Two motors on a robot arm slide 3 mm either way to tension their toothed belts, then get clamped. Each has four M6 screws on a 100 mm circle, which pass through its 10 mm flange and through slots in an aluminium mounting plate. This part takes the screws on the far side, where no spanner reaches, and moves with the motor. The mounting plate can spare a pocket of 95 × 110 mm, 8 mm deep, with the 3 mm slide in the shorter direction. The motor's belt pulley, 61 mm over its flange, has to go in through the middle after everything else is in place. Belt pull peaks near 400 N. Two per robot make 2,000 a year.

The screws need threads that travel with the motor, so all four share one plate. It is laser cut from 6 mm S235 and tapped. Six millimetres gives an M6 thread one full diameter of steel, and leaves the plate free to slide in a pocket 7.5 mm deep.

The outline is 84 × 104 mm. The short side leaves room for the 3 mm of travel each way. The pocket can be cut just 0.6 mm longer than the plate, so the short edges guide it and it can't turn while the screws are tightened.

A 68 mm hole lets the 61 mm pulley through with 3.5 mm all round. From there to the threads 13 mm of steel remain. Zinc plating keeps the plate from rusting against the aluminium.

The part in CadQuery (millimetres):

```python
"""Nut plate. It lies captive between the motor plate and the arm's rim, and the motor's pulley passes through it"""

import cadquery as cq

WRIST_MOTOR_SCREWS = (50, 45, 360, 4)  # radius, start angle, arc, count
NUT_PLATE = (42, 52, 8)  # half width, half length, corner radius
NUT_PLATE_T = 6

u, v, radius = NUT_PLATE

plate = (
    cq.Workplane("XY")
    .rect(2 * u, 2 * v)
    .extrude(NUT_PLATE_T)
    .edges("|Z")
    .fillet(radius)
)

NUT_PLATE_HOLES = (
    cq.Workplane("XY")
    .polarArray(*WRIST_MOTOR_SCREWS)
    .circle(6 / 2)
    .extrude(NUT_PLATE_T)
)

plate = plate.cut(cq.Workplane("XY").circle(68 / 2).extrude(NUT_PLATE_T))
plate = plate.cut(NUT_PLATE_HOLES)

result = plate
```
